This part closes the rear end of a greenhouse trolley's chassis and frames the recess that holds its switches. Measure from the centreline and the floor. The top sheet's underside is at 277 mm and the side skirts' lower edge at 90 mm. The chassis is 740 mm wide with its corners cut by 45 × 45 mm, and the 3 mm skirts stop 75 mm ahead of the end face. Two frame beams butt against the inside, their outer faces 233 mm from centre. The recess opening is 208 mm wide, from 140 to 250 mm up. Its panel is held at 149 mm each side, at heights 126 and 230 mm, by M6 screws, and a tilt switch at 123 mm to the right, at heights 134 and 198 mm, by M4. A towing hook 10 mm thick and 45 mm wide, with round edges, enters at 28 mm right, 110 mm up. Expect knocks and damp; 300 a year.

The plate has to follow the cut corners, meet both skirts and survive knocks. I make it as one strip of 3 mm S235, laser-cut and folded, then welded in and powder coated with the chassis. Four 45° bends at 3 mm inside radius form both corners, so no weld runs down a corner. The sides run on 30 mm past the corners and butt against skirts of the same thickness.

The strip is 187 mm tall and fills the space from skirt edge to top sheet. The recess window has 4 mm corner radii. The panel's holes are 6.6 mm and the tilt switch's 4.5 mm, clearance for M6 and M4. The hook's slot is 48 × 11 mm with round ends. It leaves 14.5 mm of metal below it and 24.5 mm up to the window, so neither edge becomes a thin strip. All openings are cut flat, in the same run as the outline.

The model, in OpenSCAD:

```openscad
// Rear plate.

$fn = 96;

SHEET = 3;
HALF_W = 370;
HALF_L = 970;
CORNER = 45;
TOP_Z = 280;
SKIRT_Z = 90;
SKIRT_Y = 895;
UNDER_Z = TOP_Z - SHEET;
RECESS_X = 104;
RECESS_Z = [140, 250];
PANEL_SCREWS = [for (x = [-149, 149], z = [126, 230]) [x, z]];
TILT_X = 123;
TILT_Z = [134, 198];
eps = 0.01;

// A rectangle with rounded corners.
module rounded_rectangle(length, width, radius) {
    offset(r = radius)
        square([length - 2 * radius, width - 2 * radius], center = true);
}

// A slot along x, measured over its round ends.
module slot(length, width) {
    hull()
        for (side = [-1, 1])
            translate([side * (length - width) / 2, 0])
                circle(d = width);
}

// The section of the bent sheet, with an inner bend radius of SHEET.
module wall_section() {
    back = HALF_L - SKIRT_Y;
    beyond = back + 10 * SHEET;
    right = [[HALF_W - CORNER, 0], [HALF_W, CORNER], [HALF_W, beyond]];
    left = [for (i = [2:-1:0]) [-right[i][0], right[i][1]]];

    intersection() {
        difference() {
            offset(r = 2 * SHEET) offset(delta = -2 * SHEET) polygon(concat(left, right));
            offset(r = SHEET) offset(delta = -2 * SHEET) polygon(concat(left, right));
        }
        translate([-HALF_W - 1, -1])
            square([2 * HALF_W + 2, back + 1]);
    }
}

// An end of the chassis with its cut corners; its outer face lies at y = 0 and looks toward -y.
module end_wall() {
    translate([0, 0, SKIRT_Z])
        linear_extrude(UNDER_Z - SKIRT_Z)
            wall_section();
}

// Cuts an (x, z) profile through the sheet.
module through_sheet() {
    translate([0, SHEET + eps, 0])
        rotate([90, 0, 0])
            linear_extrude(SHEET + 2 * eps)
                children();
}

difference() {
    end_wall();
    through_sheet() {
        translate([0, (RECESS_Z[0] + RECESS_Z[1]) / 2])
            rounded_rectangle(2 * RECESS_X, RECESS_Z[1] - RECESS_Z[0], 4);
        translate([28, 110]) slot(48, 11);  // slot for a towing hook
        for (screw = PANEL_SCREWS)
            translate(screw) circle(d = 6.6);
        for (z = TILT_Z)
            translate([TILT_X, z]) circle(d = 4.5);
    }
}
```
